- Bearing for the free end of a robot's drive axle; the other end is held in a rigid coupling on the gearbox's shaft.
- Axle: 4 mm brass rod, 74 rpm, both directions.
- Seat: a reamed 6.00 mm hole in a bracket of 1.6 mm aluminium sheet.
- A collar, 11 mm across, is set on the axle on the wheel's side of the bracket. It turns with the axle and takes side thrust against this piece.
- Radial load 7 N, about 20 N in a bump.
- Dusty classroom floors, no oiling, 300 a year.
- From the bracket's inner face there are 20 mm free toward the wheel, and 15 mm beyond the sheet on the other side.

The sheet alone would give a bearing only 1.6 mm long, in soft aluminium. A turned bush of oil-filled sintered bronze makes it 8.5 mm long: 7 N over 4 × 8.5 mm is 0.2 MPa, at a sliding speed of 0.016 m/s. That is light, but solid phosphor bronze holds no oil, and dry it wears the softer brass. At about 0.0006 mm³ per N and metre, 7 N over the 5600 m of 100 running hours would take 24 mm³ off the rod, or 0.2 mm of its radius. Sintered bronze brings its own oil, which cuts that to a tenth or less, some 0.02 mm. It is turned with a sharp tool that leaves the bore's pores open, and then steeped in oil again to make good what the turning drew out.

The seat is 6.06 mm across, a press fit in the 6.00 mm hole, and 5 mm long, so it passes right through the sheet. A 9 mm shoulder stops it against the inner face and gives the collar a bronze face to rub on, clear of the aluminium. The shoulder is 3.5 mm thick and adds to the bearing's length.

The 4.1 mm bore leaves 0.1 mm of play for the axle before pressing. Sintered bronze gives more easily than the sheet, so the press fit closes the bore by nearly all of its 0.06 mm there, and some 0.04 mm is left. Seat, shoulder and bore are cut in one chucking and so are concentric. The end rims have 0.3 mm chamfers, which lead the bush into its hole and the rod into the bore.

CAD program (FreeCAD, mm):

```python
"""Axle bush."""

import FreeCAD as App
import Part
from FreeCAD import Vector

ROD_SLIP = 4.1
EDGE = 0.3
BUSH_D, BUSH_L, BUSH_PRESS = 6, 5, 0.06
BUSH_FLANGE_D, BUSH_FLANGE_L = 9, 3.5

# Oil-filled sintered bronze: a sharp tool leaves the bore's pores open
flange = Part.makeCylinder(BUSH_FLANGE_D / 2, BUSH_FLANGE_L, Vector(0, 0, -BUSH_FLANGE_L))
body = Part.makeCylinder((BUSH_D + BUSH_PRESS) / 2, BUSH_L)
bore = Part.makeCylinder(ROD_SLIP / 2, BUSH_FLANGE_L + BUSH_L + 2, Vector(0, 0, -BUSH_FLANGE_L - 1))
bush = flange.fuse(body).cut(bore).removeSplitter()
rims = [
    e
    for e in bush.Edges
    if abs(e.CenterOfMass.z + BUSH_FLANGE_L) < 1e-4 or abs(e.CenterOfMass.z - BUSH_L) < 1e-4
]
bush = bush.makeChamfer(EDGE, rims)

result = bush
Part.show(result)
```
